A laser welding head has to hang beside a robot's tool flange, and this part, 400 a year, joins the two under moments of 20 N m across the flange axis and 11 N m about it. The flange has a 62 mm pilot, eight M4 threads 8 mm deep on a 56 mm circle, one of them toward the head, a 4 mm pin at 28 mm radius that stands out 5 mm, 22.5° counter-clockwise from that thread as seen from the wrist, and a 44 mm bore to keep open; the wrist's fixed face lies 6 mm behind the flange's. The head's flat side stands 99 mm from the flange axis and has M6 threads 21 mm beyond the flange's face, at −24, 0 and 24 mm across, and, for 5 mm dowels, a hole and a slot that points at it, at ±32 mm, 9 mm beyond the flange's face. A 5 mm zeroing pin must pass through, 46 mm toward the head, and the head must come back to the same place after removal.

One face lies square to the other, so the shape is an angle: a plate 15 mm thick under the flange and a 12 mm leg against the head, 76 mm wide. Milled from one block of 6061, both faces come out square without a joint. A bent plate would need machining anyway.

The leg is weakest at its three screw holes, where 56 mm of width remains: 20 N m / (56 × 12² / 6) = 15 MPa. Stiffness rules here, not strength.

A 3 mm recess centres the mount on the pilot and still leaves 3 mm to the wrist's fixed face. The flange's pin enters a slot that points at the axis, so it fixes only the angle and doesn't fight the pilot. Two dowels, pressed into reamed holes, enter the head's hole and slot, so it returns to its place. The M4 heads are sunk with 5.5 mm beneath them, and the 44 mm bore runs through. Anodising resists wear from tool changes.

The model, in CadQuery:

```python
"""Head mount. The origin is the wrist's centre, on the flange axis and 100 behind the flange's face, which looks along -z; the head lies toward +x."""

import math
import cadquery as cq

CORNER_BACK, CORNER_FACE = 8, 2
CLEAR = {4: 4.5, 6: 6.6}
SINK = {4: 8}
LEAD_IN = 0.5
SLIP = 0.03
ZERO_D = 5  # at each axis's zero one gauge pin enters a hole or groove in both links
PIN_SLIDE = 0.5  # each way, in the slot of a dowel that clocks a piece on its pilot
POINT = 0.6  # height of a drill's point, in radii


def polar(radius, angle):
    return radius * math.cos(math.radians(angle)), radius * math.sin(math.radians(angle))


WRIST_LENGTH = 100
LASER_AT = (15, 16)  # sets the head so far out that it turns all round the forearm when the wrist is straight
PILOT_DEEP = 3  # of the recess that centres the mount on the flange's pilot
PILOT_D = 62
THROUGH_BORE = 44
TOOL_RADIUS = 28
TOOL_PIN_ANGLE = 22.5
J6_ZERO = [(46, 0)]  # through the head's mount, which the flange's pin clocks
BODY_LEFT = 84
BODY_LOW = -130
MOUNT_FACE = BODY_LEFT + LASER_AT[0]
MOUNT_BACK, MOUNT_HALF_WIDTH = -42, 38
MOUNT_TOP, MOUNT_UNDER, MOUNT_LEG, MOUNT_HEADS = PILOT_DEEP - WRIST_LENGTH, -112, 12, -105.5
MOUNT_HOLES = [(-24, -121), (0, -121), (24, -121)]
MOUNT_PINS, MOUNT_PIN = [(-32, -109), (32, -109)], (5, 16)  # two dowels, pressed into the mount, locate the head: one in a hole, one in a slot that points at it

top = cq.Workplane("XY", origin=(0, 0, MOUNT_TOP))
seat = cq.Workplane("XY", origin=(0, 0, -WRIST_LENGTH))
under = cq.Workplane(cq.Plane(origin=(0, 0, MOUNT_UNDER), xDir=(1, 0, 0), normal=(0, 0, -1)))
face = cq.Workplane("YZ", origin=(MOUNT_FACE, 0, 0))

# The plate and its leg
piece = (
    cq.Workplane("XZ")
    .polyline([
        (MOUNT_BACK, MOUNT_TOP),
        (MOUNT_BACK, MOUNT_UNDER),
        (MOUNT_FACE - MOUNT_LEG, MOUNT_UNDER),
        (MOUNT_FACE - MOUNT_LEG, BODY_LOW),
        (MOUNT_FACE, BODY_LOW),
        (MOUNT_FACE, MOUNT_TOP),
    ])
    .close()
    .extrude(MOUNT_HALF_WIDTH, both=True)
    .edges("|Z and <X").fillet(CORNER_BACK)
    .edges("|Z and >X").fillet(CORNER_FACE)
)

# The pilot's recess, with its lead-in, and the through bore
piece = (
    piece.copyWorkplane(top)
    .pushPoints([(0, 0)])
    .cboreHole(THROUGH_BORE, PILOT_D + SLIP, PILOT_DEEP)
    .faces(">Z").edges(cq.selectors.RadiusNthSelector(-1)).chamfer(LEAD_IN)
)

# The flange's screws, clocking dowel and zero pin
piece = (
    piece.copyWorkplane(under)
    .polarArray(TOOL_RADIUS, 0, 360, 8)
    .cboreHole(CLEAR[4], SINK[4], MOUNT_HEADS - MOUNT_UNDER)
    .copyWorkplane(seat)
    .pushPoints([polar(TOOL_RADIUS, TOOL_PIN_ANGLE)])
    .slot2D(2 * PIN_SLIDE + 4 + SLIP, 4 + SLIP, TOOL_PIN_ANGLE)
    .cutBlind(-6)
    .copyWorkplane(top)
    .pushPoints(J6_ZERO)
    .hole(ZERO_D)
)

# The head's screws and dowels
piece = piece.copyWorkplane(face).pushPoints(MOUNT_HOLES).hole(CLEAR[6])

pin_r, pin_end = MOUNT_PIN[0] / 2, MOUNT_PIN[1] / 2 + 1
for y, z in MOUNT_PINS:
    ream = (
        cq.Workplane("XY", origin=(MOUNT_FACE, y, z))
        .polyline([(0, 0), (0, pin_r), (-pin_end, pin_r), (-pin_end - POINT * pin_r, 0)])
        .close()
        .revolve(360, (0, 0, 0), (1, 0, 0))
    )
    piece = piece.cut(ream)

result = piece
```
